- Closes one end of a wire grid in an ionization gauge, so that ions stay inside; the same piece serves both ends.
- Datum: the grid's axis.
- The grid is a helix of 0.2 mm wire, 11 mm mean diameter, ending 0.4 mm from the cap.
- Two tantalum posts, 1.0 mm thick, run through at x = ±4.9 and carry the cap.
- Two collector wires, 0.3 mm, pass through the lower cap at x = ±3.25. They are at ground and the cap at up to 237 V: keep 1 mm.
- The nearest filament pin is 1.0 mm thick, 7.27 mm from the axis. It ends 0.5 mm below the lower cap and has a 0.2 mm end chamfer. Keep 1 mm here too.
- High vacuum, electron heating during cleaning.
- 6,000 a year, two per gauge.

Tantalum stands the heat and welds to posts of the same metal. The cap is flat, so it is laser cut from 0.3 mm foil.

It is a wheel: a rim, a small hub ring and four spokes 0.5 mm wide. The rim runs from 9.8 to 12 mm diameter and covers the end of the helix. At 12 mm it still keeps just over 1 mm from the filament pin, measured across the corner.

The hub is 4.2 mm outside with a 3.2 mm eye. Its edge is at 2.1 mm radius and the collector's near side at 3.1, so the gap is 1.0 mm. The spokes stand at 45° to the line of the posts, which leaves the collectors' path open.

Half-round notches in the rim's inner edge seat the posts and place the cap for welding. Behind each notch 0.6 mm of rim remains.

The part in FreeCAD (millimetres):

```python
"""Grid cap."""

import FreeCAD as App
import Part
from FreeCAD import Vector

PIN_D = 1
FOIL = 0.3
GRID_D = 11
GRID_WIRE = 0.2
CAP_D = 12
CAP_EYE = 3.2
CAP_WEB = 0.5
POST_X = (GRID_D - GRID_WIRE - PIN_D) / 2

Z = Vector(0, 0, 1)

# windows between the rim, the crossed webs and the ring around the eye
hub = Part.makeCylinder(CAP_EYE / 2 + CAP_WEB, FOIL)
web = Part.makeBox(GRID_D, CAP_WEB, FOIL, Vector(-GRID_D / 2, -CAP_WEB / 2, 0))
windows = Part.makeCylinder(POST_X, FOIL).cut([hub, web, web.rotated(Vector(), Z, 90)])
windows = windows.rotated(Vector(), Z, 45)

cap = Part.makeCylinder(CAP_D / 2, FOIL).cut(windows)
cap = cap.cut(Part.makeCylinder(CAP_EYE / 2, FOIL))

seat = Part.makeCylinder(PIN_D / 2, FOIL, Vector(-POST_X, 0, 0))
cap = cap.cut([seat, seat.rotated(Vector(), Z, 180)])  # seats for the posts

result = cap.removeSplitter()
Part.show(result)
```
